- What it does: forms the raised arm of a small robot figure on wheels, and ties its shoulder to a beam behind the head.
- Datum: the front one of two shoulder pins, 59.2 mm above the floor, at the arm's inner face.
- Shoulder: level 4.8 mm pins at 0 and 8 mm to the rear.
- Link to the head's beam: one more such pin, 16 mm to the rear and 8 mm up.
- All three enter from the inner side, 7.8 mm deep, and end in a 5.3 mm lip that needs an edge to catch. Each also has a 5.9 mm collar that stands 0.7 mm into the arm's inner face.
- The whole figure may stand at most 105 mm high.
- Children pick the 142 g car up by one arm: 50 N mm at the shoulder joint.
- They also hang their own bricks on it, on an 8 mm grid.
- 40,000 a year, for indoor play.

The shoulder pins lie in a level row and the third pin stands above the next grid place in that row, so an L joins them directly. The level leg has three holes, counting the corner. The upright leg has five and ends 94.9 mm above the floor, which reads as a raised arm and leaves three free holes above the link.

Both legs are 7.4 mm wide and 7.8 mm thick. Holes of 4.85 mm have a 0.8 mm deep recess at both mouths, so a pin can enter and catch from either face and one design serves left and right.

I injection-mould it in ABS. All holes run the same way, so a plain two-plate mould without slides is enough. Pockets 3 mm deep from both faces leave a 1.8 mm web between the holes and side walls of about 1.1 mm, which keeps thick lumps out of the moulding.

CAD program (FreeCAD, mm):

```python
"""Arm: x to the rear, y up, z to the figure's left.

The origin is the corner hole, at the middle of the thickness. The front shoulder pin is at x = -16;
the inner face is at z = -3.9 on the left arm and at z = 3.9 on the right one.
"""

import FreeCAD as App
import Part
from FreeCAD import Vector
from math import atan2, cos, degrees, radians, sin, sqrt, tan

PITCH = 8.0
BEAM_W, BEAM_T = 7.4, 7.8
HOLE_D, RECESS_D, RECESS_FLOOR_D, RECESS_H = 4.85, 6.2, 6.0, 0.8
RING_D, POCKET_H, POCKET_R = 7.0, 3.0, 0.25
POCKET_W = 5.2  # leaves a wall of 1.1 beside each pocket
LEAD_IN, EDGE_R = 0.2, 0.25
DRAFT = 0.6
SLOPE = tan(radians(DRAFT))

O, Z = Vector(0, 0, 0), Vector(0, 0, 1)


def section(points):
    """A closed section (x, z) in the XZ plane."""
    corners = [Vector(x, 0, z) for x, z in points]
    return Part.Face(Part.makePolygon(corners + corners[:1]))


def turned(points, angle=360, start=0):
    """A half section (radius, height), revolved about z."""
    return section(points).revolve(O, Z, angle).rotated(O, Z, start)


def contour(arcs, z):
    """A closed wire of arcs (x, y, radius, start, end), joined by straight lines."""
    def point(x, y, r, angle):
        return Vector(x + r * cos(radians(angle)), y + r * sin(radians(angle)), z)

    edges = []
    for i, (x, y, r, start, end) in enumerate(arcs):
        last = point(x, y, r, end)
        edges.append(Part.Arc(point(x, y, r, start), point(x, y, r, (start + end) / 2), last).toShape())
        following = point(*arcs[(i + 1) % len(arcs)][:4])
        if last.distanceToPoint(following) > 1e-5:
            edges.append(Part.LineSegment(last, following).toShape())
    return Part.Wire(edges)


def waist(inset):
    """The hourglass pocket between the hole at the origin and its neighbour at x = PITCH."""
    ring, r = RING_D / 2 + inset, POCKET_R - inset
    cy = POCKET_W / 2 - POCKET_R
    cx = sqrt((RING_D / 2 + POCKET_R) ** 2 - cy ** 2)
    a = degrees(atan2(cy, cx))
    return [
        (cx, cy, r, 90, 180 + a),
        (0, 0, ring, a, -a),
        (cx, -cy, r, 180 - a, 270),
        (PITCH - cx, -cy, r, -90, a),
        (PITCH, 0, ring, 180 + a, 180 - a),
        (PITCH - cx, cy, r, -a, 90),
    ]


def corner_waist(inset):
    """The two pockets beside the corner hole, which run into each other."""
    ring, r = RING_D / 2 + inset, POCKET_R - inset
    cy = POCKET_W / 2 - POCKET_R
    cx = sqrt((RING_D / 2 + POCKET_R) ** 2 - cy ** 2)
    a = degrees(atan2(cy, cx))
    inner = POCKET_W / 2 + POCKET_R
    return [
        (-cx, -cy, r, -90, a),
        (0, 0, ring, 180 + a, 90 - a),
        (cy, cx, r, 270 - a, 360),
        (cy, PITCH - cx, r, 0, 90 + a),
        (0, PITCH, ring, a - 90, -90 - a),
        (-cy, PITCH - cx, r, 90 - a, 180),
        (-inner, inner, POCKET_R + inset, 0, -90),
        (cx - PITCH, cy, r, 90, 180 + a),
        (-PITCH, 0, ring, a, -a),
        (cx - PITCH, -cy, r, 180 - a, 270),
    ]


def sink(outline, side):
    """A pocket from the plane of a face."""
    face = BEAM_T / 2
    mouth = contour(outline(0), side * face)
    floor = contour(outline(POCKET_H * SLOPE), side * (face - POCKET_H))
    return Part.makeLoft([mouth, floor], True, True)


def brick_body(height, reach):
    """Drafted both ways from the middle of its thickness, with the edges of both faces blended."""
    top, wide = BEAM_T / 2, BEAM_W / 2
    rim = wide - top * SLOPE
    side = [(rim, -top), (wide, 0), (rim, top)]
    half = [(0, -top), *side, (0, top)]
    full = section(side + [(-x, z) for x, z in reversed(side)])

    upright = full.extrude(Vector(0, height, 0))
    level = full.extrude(Vector(0, reach, 0)).rotated(O, Z, 90)
    body = upright.multiFuse([
        level,
        turned(half, 180).translated(Vector(0, height, 0)),
        turned(half, 180, 90).translated(Vector(-reach, 0, 0)),
        turned(half, 90, -90),
    ]).removeSplitter()

    # the draft runs round the inner corner as a cone on the z > 0 half
    corner = Vector(-wide, wide, 0)
    room = turned([(0, 0), (1, 0), (1, top + 1), (0, top + 1)], 90, -90).translated(corner)
    cone = turned([(0, 0), (1, 0), (1, top), (top * SLOPE, top)], 90, -90).translated(corner)
    body = body.cut(room).fuse(cone).removeSplitter().Solids[0]

    rims = [e for e in body.Edges if all(abs(abs(v.Z) - top) < 1e-5 for v in e.Vertexes)]
    return body.makeFillet(EDGE_R, rims)


def pin_holes(spots):
    """Brick pin holes: a drafted bore with a lead-in, and a recess for the pin's collar or lip at both mouths."""
    top, floor, r = BEAM_T / 2, BEAM_T / 2 - RECESS_H, HOLE_D / 2
    bore = r + (floor - LEAD_IN) * SLOPE
    mouth = [(bore, floor - LEAD_IN), (bore + LEAD_IN, floor), (RECESS_FLOOR_D / 2, floor), (RECESS_D / 2, top), (RECESS_D / 2, top + 0.1), (0, top + 0.1)]
    far = [*[(x, -z) for x, z in reversed(mouth)], (r, 0)]
    hole = turned([*far, *mouth])
    return [hole.translated(Vector(x, y, 0)) for x, y in spots]


long, short = [(0, k * PITCH) for k in range(5)], [(-k * PITCH, 0) for k in (1, 2)]

pockets = []
for side in (1, -1):
    pocket = sink(waist, side)
    pockets.append(sink(corner_waist, side))
    pockets.append(pocket.translated(Vector(-2 * PITCH, 0, 0)))
    for x, y in long[1:-1]:
        pockets.append(pocket.rotated(O, Z, 90).translated(Vector(x, y, 0)))

result = brick_body(4 * PITCH, 2 * PITCH)
for tool in pin_holes(long + short) + pockets:
    result = result.cut(tool)

Part.show(result)
```
